A piston in a gripper moves 7.15 mm and must drive two jaws 6 mm each, equally, both ways. This part links them. Heights in mm above its underside, with the jaws closed.
- Jaws: T-slots leaning 40° outwards from the stroke, outer floors about 7 from the axis at height 0. Slots 9.7 wide; lips 2.76 thick, 5.4 apart, starting 3.08 behind the floor. The lips reach from −2.3 to 7.3 and stay at that height.
- Bush: 8 bore, from 10.1 to 20.1; rubber stem seal at 22.5. Both are fixed while this part drops 7.15.
- Room above the head: to 9.9, 33×11.
- Piston: 6 mm square socket, corners 1.6, from 32.55 to 37.5, held by an M4 screw from above.
- Pull: 573 N at most.
- Greased, millions of strokes.
- 3,000 a year.

With 573 N shared by two faces at 40 degrees, each hook presses its jaw with 573 / 2 / sin 40° = 446 N. The lips overlap it by 2.05 mm on each side. Contact is shortest with the jaws open, about 6 mm of slope, and the pressure there is 18 MPa. That is modest, but it slides for millions of strokes. I mill the part from 16MnCr5, case harden it, and grind the slides and stem.

The hooks are 3 mm thick on a 5 mm neck, with 3 mm grooves for the lips. The head is 9.5 mm high, more than the jaws use when closed, so that its top 4.65 mm still bears on the lips when they are open. Its top edges are chamfered to lead into the slots.

The ground stem is 23 mm long, so the seal still runs on full diameter at the bottom of the stroke. A 30 degree lead-in protects seal and bush at assembly. The square above it has 0.05 mm of play, enough to centre the piston and stop it turning.

CAD program (build123d, mm):

```python
"""Wedge hook."""

from math import cos, radians, tan
from build123d import *

EDGE = 0.2
DRILL_ANGLE = 140
PITCH = {2: 0.4, 2.5: 0.45, 3: 0.5, 4: 0.7, 5: 0.8}
WEDGE_ANGLE = 40
SLOPE = tan(radians(WEDGE_ANGLE))
WEDGE_L, WEDGE_NOSE, WEDGE_W, WEDGE_H = 28.5, 14, 9.5, 9.5
HOOK_T, HOOK_GROOVE, NECK_W = 3, 3, 5
STEM_D = 8
STEM_L, STEM_PLAY, STEM_LEAD = 23, 0.02, 0.65  # ground f7, with a 30 degree lead-in for its bush and seal
SQUARE, SQUARE_L, SQUARE_PLAY = (6, 6, 1.6), 5, 0.05  # it centres and clocks the piston, whose hard coat takes half the play
STEM_THREAD = (4, 7, 8.5)
WEDGE_TOP = WEDGE_H + STEM_L + SQUARE_L
HOOK_LEAD = 0.5
STANDING = (Align.CENTER, Align.CENTER, Align.MIN)
HANGING = (Align.CENTER, Align.CENTER, Align.MAX)


def above(z):
    return Plane.XY.offset(z)


def point_length(d):
    return d / 2 / tan(radians(DRILL_ANGLE / 2))


def holes(face, spots, *steps, lead=0.0, flat=False):
    """Stepped holes into a face. Each step is (diameter, depth); the last ends in a drill's point unless flat."""
    mouth = steps[0][0] / 2
    outline, top = [(0, 0)] + ([(mouth + lead, 0)] if lead else []), lead
    for d, depth in steps:
        outline += [(d / 2, -top), (d / 2, -depth)]
        top = depth
    outline.append((0, -top - (0 if flat else point_length(steps[-1][0]))))
    with BuildPart(mode=Mode.PRIVATE) as cutter:
        with BuildSketch(Plane.XZ):
            Polygon(*outline, align=None)
        revolve(axis=Axis.Z)
    with Locations(*[face.location * Pos(*spot) for spot in spots]):
        add(cutter.part, mode=Mode.SUBTRACT)


def tapped(face, spots, thread, lead=EDGE):
    size, tapped_depth, drilled_depth = thread
    holes(face, spots, (size, tapped_depth), (size - PITCH[size], drilled_depth), lead=lead)


def grown(oval, by):
    """Length, width and corner of a rounded rectangle, so much larger all round."""
    length, width, corner = oval
    return length + 2 * by, width + 2 * by, corner + by


def hook_x(inward, z):
    """x of the sloping plane that lies so far inside the hook's outer face, z above the wedge's nose."""
    return WEDGE_NOSE / 2 + z * SLOPE - inward / cos(radians(WEDGE_ANGLE))


def hook_band(outer, inner, z0, z1):
    return [(hook_x(inner, z0), z0), (hook_x(outer, z0), z0), (hook_x(outer, z1), z1), (hook_x(inner, z1), z1)]


def wedge_outline():
    half = [(WEDGE_NOSE / 2, 0), (WEDGE_L / 2, (WEDGE_L - WEDGE_NOSE) / 2 / SLOPE), (WEDGE_L / 2, WEDGE_H)]
    return half + [(-x, z) for x, z in reversed(half)]


with BuildPart() as wedge:
    with BuildSketch(Plane.XZ):
        Polygon(*wedge_outline(), align=None)
    extrude(amount=WEDGE_W / 2, both=True)
    cheeks = wedge.edges().group_by(Axis.Y)
    chamfer((cheeks[0] + cheeks[-1]).filter_by_position(Axis.Z, WEDGE_H - 1, WEDGE_H + 1), HOOK_LEAD)
    # Two sloping grooves in each side take the jaws' lips
    for side in (-1, 1):
        with BuildSketch(Plane.XZ.offset(side * NECK_W / 2)):
            Polygon(*hook_band(HOOK_T, HOOK_T + HOOK_GROOVE, 0, WEDGE_H), align=None)
            mirror(about=Plane.YZ)
        extrude(amount=(WEDGE_W - NECK_W) / 2, dir=(0, -side, 0), mode=Mode.SUBTRACT)

    # Stem, its lead-in and its square
    radius = (STEM_D - STEM_PLAY) / 2
    with Locations(above(WEDGE_H)):
        Cylinder(radius, STEM_L - STEM_LEAD, align=STANDING)
    with Locations(above(WEDGE_H + STEM_L)):
        Cone(radius, radius - STEM_LEAD * tan(radians(30)), STEM_LEAD, align=HANGING)
    with BuildSketch(above(WEDGE_H + STEM_L)):
        RectangleRounded(*grown(SQUARE, -SQUARE_PLAY / 2))
    extrude(amount=SQUARE_L)
    chamfer(wedge.edges().group_by(Axis.Z)[-1], EDGE)
    tapped(above(WEDGE_TOP), [(0, 0)], STEM_THREAD)

result = wedge.part
```
